- Covers the open top of a robot's cast bracket and holds the lower end of a cable conduit.
- Datum: the shoulder axis, z = 0 on the bracket's rim, x forward, mm. The rim runs from x -126.5 to 48. Its half width is 48 at the rear, 53.5 at x -40 and 21 at the front.
- M4 threads in the rim at (-97, ±42) and (21, ±35).
- Conduit fitting: PG29, thread Ø37, axis at x -70, seat at z 39, with a Ø44 ring nut beneath.
- A cable post stands inside at x -51, 7 across flats, up to z 28.
- The conduit tugs and twists as the arm swings; the fitting itself swivels.
- Visible, indoors. The screws must stay tight for years. Yearly need: 1,200.

With a visible, curved shape and 1,200 a year, I mould it in ABS with a 3 mm wall. The flanks lean inward from the rim, which gives draft, and the roof is crowned.

The fitting sits on a conical boss that rises from the roof with an 8 mm blend, so the conduit's tug spreads into the shell. Inside, the cone also clears the cable post. The hole is Ø37.4.

Plastic creeps under a tight screw. Each of the four screw holes is therefore Ø5.9, for a pressed-in Ø6 brass sleeve that stands on the bracket and takes the preload; the sleeve's flange holds the cap down. The screw heads lie in drafted Ø8.4 wells that reach down to 3 mm above the rim, so the sleeves stay short.

The model, in FreeCAD:

```python
"""Bracket cap. The bracket's rim, z = 0 in the brief, lies at z = 254 here; x and y are the same."""

import math
import FreeCAD as App
import Part
from FreeCAD import Vector


def both_sides(*spots):
    return [(x, side * y) for x, y in spots for side in (-1, 1)]


def slope(angle):
    return math.tan(math.radians(angle))


HEAD_TOP = 254
HEAD_FLANKS = {
    HEAD_TOP: [(-126.5, 48), (-90, 52), (-40, 53.5), (-2, 52), (27, 43), (48, 21)],
    278: [(-119, 42), (-90, 46), (-40, 47), (-6, 45), (19, 37), (37, 18)],
}
HEAD_CORNER = 6
CAP_RIDGE, CAP_CROWN, CAP_EDGE, CAP_WALL = [(-140, 264), (-65, 274.5), (62, 258)], 105, 5, 3
CAP_SCREWS, CAP_RECESS, CAP_SCREW_Z = both_sides((-97, 42), (21, 35)), 8.4, 257
CAP_SLEEVE_HOLE = 5.9
CONDUIT_X, BOSS_TOP, BOSS_R, BOSS_BLEND = -70, 293, (31, 26.5), 8
FITTING_THREAD = 37


def inset(flank, by):
    """A flank's points, moved inward; its ends move in with the flat rear and the flat nose."""
    moved = []
    for k, (x, y) in enumerate(flank):
        (x0, y0), (x1, y1) = flank[max(k - 1, 0)], flank[min(k + 1, len(flank) - 1)]
        rise = (y1 - y0) / (x1 - x0)
        along = by if k == 0 else -by if k == len(flank) - 1 else by * rise / math.hypot(1, rise)
        moved.append((x + along, y + along * rise - by * math.hypot(1, rise)))
    return moved


def rounded_flank(points, z, corner):
    """A curved flank between two round corners, counterclockwise: its edges, its start and its end."""
    curve = Part.BSplineCurve()
    curve.interpolate([Vector(x, y, z) for x, y in points])
    middle = (curve.FirstParameter + curve.LastParameter) / 2

    def centre(u):
        point, tangent = curve.getD1(u)
        return point + Vector(-tangent.y, tangent.x, 0) * (corner / tangent.Length)

    cuts, flats, mids = [], [], []
    for u_end, (x_end, _) in ((curve.FirstParameter, points[0]), (curve.LastParameter, points[-1])):
        inward = 1 if curve.value(middle).x > x_end else -1
        # the corner's centre is one radius from the flat end and one from the flank
        near, far = u_end, middle
        for _ in range(80):
            u = (near + far) / 2
            if inward * (centre(u).x - x_end) < corner:
                near = u
            else:
                far = u
        u = (near + far) / 2
        c = centre(u)
        flat = Vector(x_end, c.y, z)
        bisector = (curve.value(u) - c) + (flat - c)
        cuts.append(u)
        flats.append(flat)
        mids.append(c + bisector * (corner / bisector.Length))

    edges = [
        Part.Arc(flats[0], mids[0], curve.value(cuts[0])).toShape(),
        curve.toShape(cuts[0], cuts[1]),
        Part.Arc(curve.value(cuts[1]), mids[1], flats[1]).toShape(),
    ]
    return edges, flats[0], flats[1]


def hull(flank, z, corner):
    """A plan with a flat rear, two curved flanks, a flat nose and round corners."""
    other = [(x, -y) for x, y in flank]
    right, right_start, right_end = rounded_flank(other, z, corner)
    left, left_start, left_end = rounded_flank(flank[::-1], z, corner)
    nose = Part.LineSegment(right_end, left_start).toShape()
    rear = Part.LineSegment(left_end, right_start).toShape()
    return Part.Wire(right + [nose] + left + [rear])


def cone(x, y, d, z0, z1, draft):
    """A drafted boss or core, d across at z0, that widens toward z1."""
    height = z1 - z0
    piece = Part.makeCone(d / 2, d / 2 + height * slope(draft), height, Vector(x, y, z0))
    # the seam faces the near flank
    piece.rotate(Vector(x, y, 0), Vector(0, 0, 1), math.copysign(90, y))
    return piece


def cap_body(wall):
    """The cap as a solid, or with its wall the room inside it."""
    low, high = HEAD_FLANKS
    ridge = [Vector(x, 0, z - wall) for x, z in CAP_RIDGE]
    axis_z = CAP_RIDGE[1][1] - CAP_CROWN
    body = Part.makeLoft(
        [hull(inset(HEAD_FLANKS[z], wall), z, HEAD_CORNER + (z - low) / 4 - wall) for z in (low, high)],
        True, True)

    arc = Part.Arc(*ridge).toShape()
    sides = Part.makePolygon([ridge[2], Vector(ridge[2].x, 0, axis_z), Vector(ridge[0].x, 0, axis_z), ridge[0]])
    profile = Part.Face(Part.Wire([arc] + sides.Edges))
    crown = profile.revolve(Vector(0, 0, axis_z), Vector(1, 0, 0), 360)
    # the seam goes to the underside
    crown.rotate(Vector(0, 0, axis_z), Vector(1, 0, 0), 180)
    body = body.common(crown)
    if not wall:
        top = max(body.Faces, key=lambda f: f.CenterOfMass.z)
        body = body.makeFillet(CAP_EDGE, top.Edges)

    boss = Part.makeCone(BOSS_R[0] - wall, BOSS_R[1] - wall, BOSS_TOP - wall - low - 6,
                         Vector(CONDUIT_X, 0, low + 6))
    body = body.fuse(boss)
    # the foot of the boss, where it meets the crown
    foot = [e for e in body.Edges
            if math.hypot(e.CenterOfMass.x - CONDUIT_X, e.CenterOfMass.y) < BOSS_R[0]
            and e.BoundBox.ZMax < BOSS_TOP - wall - 1]
    body = body.makeFillet(BOSS_BLEND + wall, foot)
    if not wall:
        body = body.makeFillet(1.5, [max(body.Edges, key=lambda e: e.CenterOfMass.z)])
    return body


def cap_room():
    return cap_body(CAP_WALL).cut([cone(x, y, CAP_RECESS + 4, HEAD_TOP - 1, BOSS_TOP, 1) for x, y in CAP_SCREWS])


def cap_openings():
    openings = []
    for x, y in CAP_SCREWS:
        openings.append(cone(x, y, CAP_RECESS, CAP_SCREW_Z, BOSS_TOP, 1))
        openings.append(Part.makeCylinder(CAP_SLEEVE_HOLE / 2, CAP_SCREW_Z - HEAD_TOP, Vector(x, y, HEAD_TOP)))
    openings.append(cone(CONDUIT_X, 0, FITTING_THREAD + 0.4, BOSS_TOP - CAP_WALL, BOSS_TOP, 1))
    return openings


cap = cap_body(0)
cap = cap.cut(cap_room())
cap = cap.cut(cap_openings())

result = cap
Part.show(result)
```
